Four short hollow rods carry the nozzles of a spraying drone below the rotors; that makes 1,200 a year.

Datum: the arm's axis, heights downward negative, the hub on the -x side.

The rod's top end is glued into a holder with a 12.1 mm socket, from -38 to -52 mm. At the bottom the nozzle body clamps round a 12 mm rod, from -110 to -124, where the rod ends.

The liquid doesn't touch the rod itself. A 6 mm hose comes from the hub side, sloping down at 45 degrees, and bends with a 20 mm radius until it runs down the rod's middle. It crosses the rod's wall at about -69, and plugs into the nozzle just below the rod. The fitter has to thread it by hand.

The nozzle weighs about 45 g. Crops brush against it, and it is wet with pesticide all day.

Two sockets for a 12 mm rod settle the outside, so I saw it from stock roll-wrapped tube in carbon-epoxy, which is light and doesn't corrode. The length is 86 mm, from -38 to -124.

The bore is 10 mm, which leaves a 1 mm wall and 2 mm all round the hose. The 45 g nozzle hardly loads that; the crops do, most of all at the slot described below. Say they push with 50 N at the nozzle's tips, about 140 mm under the slot's top: that makes 7 N m. The slotted section, with a modulus of 44 mm³, then bears 160 MPa, and such tube stands about 600, so it is enough.

The one milled feature is a slot for the hose, in the wall that faces the hub. It is 7 mm wide, for a 6 mm hose, and 20 mm long, centred at -69. The hose, which comes through the wall at 45 degrees and begins its bend there, needs about 10.5 mm of that length; the rest is room to feed it round the bend by hand. The slot's ends are round, so that no sharp corner starts a crack. The hose has only 0.5 mm to spare at each side, and sharp edges could chafe through it and let the pesticide out. So the slot's edges are sanded round to 0.3 mm, inside and out, before the hose goes in.

It begins 7 mm below the holder and ends 31 mm above the nozzle's clamp, so both grip a full tube. The opposite wall stays whole.

The part in FreeCAD (millimetres):

```python
"""Drop rod. z runs up from its lower end, which lies 124 mm below the arm's axis."""

import FreeCAD as App
import Part
from FreeCAD import Vector

ROD_D, ROD_BORE, ROD_TOP, ROD_END = 12, 10, -38, -124
ROD_SLOT_Z, ROD_SLOT_L, ROD_SLOT_W, ROD_SLOT_EDGE = -69, 20, 7, 0.3


def ring(d, bore, h):
    return Part.makeCylinder(d / 2, h).cut(Part.makeCylinder(bore / 2, h))


ROD_L = ROD_TOP - ROD_END

rod = ring(ROD_D, ROD_BORE, ROD_L)

# the hose comes in here
r = ROD_SLOT_W / 2
z_low = ROD_SLOT_Z - ROD_END - ROD_SLOT_L / 2 + r
z_high = ROD_SLOT_Z - ROD_END + ROD_SLOT_L / 2 - r
slot = Part.Wire([
    Part.LineSegment(Vector(0, -r, z_low), Vector(0, -r, z_high)).toShape(),
    Part.Arc(Vector(0, -r, z_high), Vector(0, 0, z_high + r), Vector(0, r, z_high)).toShape(),
    Part.LineSegment(Vector(0, r, z_high), Vector(0, r, z_low)).toShape(),
    Part.Arc(Vector(0, r, z_low), Vector(0, 0, z_low - r), Vector(0, -r, z_low)).toShape(),
])
rod = rod.cut(Part.Face(slot).extrude(Vector(-ROD_D, 0, 0)))

# the long edges on the slot's side; the short ones run through the wall
slot_edges = [e for e in rod.Edges if e.CenterOfMass.x < -ROD_BORE / 4 and e.Length > ROD_SLOT_W]
rod = rod.makeFillet(ROD_SLOT_EDGE, slot_edges)  # sanded round, inside and out, so that they don't chafe the hose

result = rod
Part.show(result)
```
